A linear motor's core is a stack of thin steel sheets, and screws cannot hold in it directly. Four loose pieces give the screws something to pull on.

- Slots: each crosses the 45 mm wide core just under its back. Inside it is 9.925 mm wide and 5.163 mm high. Its mouth is 5 mm wide, between lips 2 mm thick.
- Screws: two M4 per slot come down through the mouth, 14 mm either side of the core's centreline. Their tips end 6.6 mm below the core's back. They draw that back against an aluminium carriage.
- Loads per slot: 475 N of magnetic pull away from the carriage, and 600 N along the travel when the carriage hits its buffers. The core must not slide; take friction as 0.15.
- The pieces go in from the side after the core has been cast in resin, and nothing may stick out of it.
- 1,600 a year.

Friction at the core's back has to hold 600 N per slot, which takes 600 / 0.15 = 4 kN of contact force. Adding the 475 N pull, each of the two screws must be tightened to about 2.25 kN. That calls for steel threads, since the screws can engage only 4.6 mm.

Bright C45 flat bar of 9.525 × 4.763 mm fits the slot with 0.4 mm of play, so I only saw it, drill and tap two M4 holes 28 mm apart, and zinc plate it. The holes run through, which suits a simple jig.

Drawn up, the bar bears on both lips over 2.26 mm each. With a length of 44 mm that is 199 mm², so 4.5 kN gives 23 MPa on the laminations. The length also leaves 0.5 mm inside the core at each end. The play lets the bar slide in after casting and lets the screws find their threads.

The model, in FreeCAD:

```python
"""Key bar. Its upper face, which bears on the slot's lips, lies at z = 0, 2 mm below the core's back."""

import FreeCAD as App
import Part
from FreeCAD import Vector

MAGNET_L = 45
CORE_W = MAGNET_L
KEY_W, KEY_T, KEY_L = 9.525, 4.763, CORE_W - 1  # solid tapped bars in T-slots of the yoke
KEY_XS = (-14, 14)


def drill(shape, places, d, depth):
    holes = [Part.makeCylinder(d / 2, depth, Vector(*p) - Vector(0, 0, depth)) for p in places]
    return shape.cut(holes)


bar = Part.makeBox(KEY_L, KEY_W, KEY_T, Vector(-KEY_L / 2, -KEY_W / 2, -KEY_T))
bar = drill(bar, [(x, 0, 0) for x in KEY_XS], 4, KEY_T)

result = bar
Part.show(result)
```
